A lift carriage hangs on two open toothed belts. Where a belt's two ends meet, they are squeezed between an anchor on the carriage and a jaw. The jaw is yours.

Belt: HTD 8M, 25 mm wide, with round teeth 3.4 mm high at 8 mm pitch. Seven teeth of each end are gripped, and the ends butt in the middle. Take the carriage's side as datum: the belt lies 10 to 35 mm from it, and the mast's wall is at 40 mm. The anchor holds the belt's smooth back in a bed that is 0.2 mm too shallow for it. It is 120 mm long and has five M5 threads, 24 mm apart, 5 mm from the datum. On the jaw's side, 30 mm are free.

Each belt pulls up to 2.25 kN. A robot has two jaws, which makes 1,000 a year.

Friction alone isn't to be trusted with a hanging load, so the jaw grips the teeth. At 2.25 kN, each of seven teeth takes 320 N, or about 3.8 MPa on its flank.

The jaw is a flat bar of 6061, 120 x 38 x 7 mm, which stays 2 mm clear of the mast's wall. Fourteen round grooves, 6 mm wide and 3.4 mm deep, are milled at 8 mm pitch, seven for each belt end. They run out at the free edge, so a plain ball-ended cut makes them, and 3.6 mm of metal remain underneath.

All five screws have to sit on one side, next to the carriage. Their 5.5 mm holes lie midway between grooves, so they don't cut into the rounded groove ends. When the screws are tight, the jaw's face presses the belt into its shallow bed by 0.2 mm and keeps the teeth down in their grooves.

The part in CadQuery (millimetres):

```python
"""Lift jaw."""

import cadquery as cq

CLEAR = {3: 3.4, 4: 4.5, 5: 5.5, 6: 6.6, 8: 9, 10: 11, 12: 13.5, 14: 15.5}  # ISO 273 medium
LIFT_PITCH = 8
ANCHOR_L = 120
JAW_SCREWS = (-48, -24, 0, 24, 48)
JAW = (7, 38)
JAW_BED = (9.5, 35.5)
JAW_GROOVE = (6, 3.4)
JAW_TEETH = [LIFT_PITCH * (k - 6.5) for k in range(14)]

(thick, width), (d, depth), edge = JAW, JAW_GROOVE, JAW_BED[0] + 0.5

jaw = (
    cq.Workplane("YZ")
    .moveTo(width / 2, 0)
    .rect(width, ANCHOR_L)
    .pushPoints([(5, z) for z in JAW_SCREWS])
    .circle(CLEAR[5] / 2)
    .extrude(-thick)
)

groove = (
    cq.Workplane("XY", origin=(-depth, edge - d / 2, 0))
    .box(depth + 2 * d, width + 2 * d - (edge - d / 2), d, centered=(False, False, True))
    .edges()
    .fillet(d / 2 - 0.01)
)
for z in JAW_TEETH:  # round grooves for seven HTD 8M teeth of each end of the belt
    jaw = jaw.cut(groove.translate((0, 0, z)))

result = jaw
```
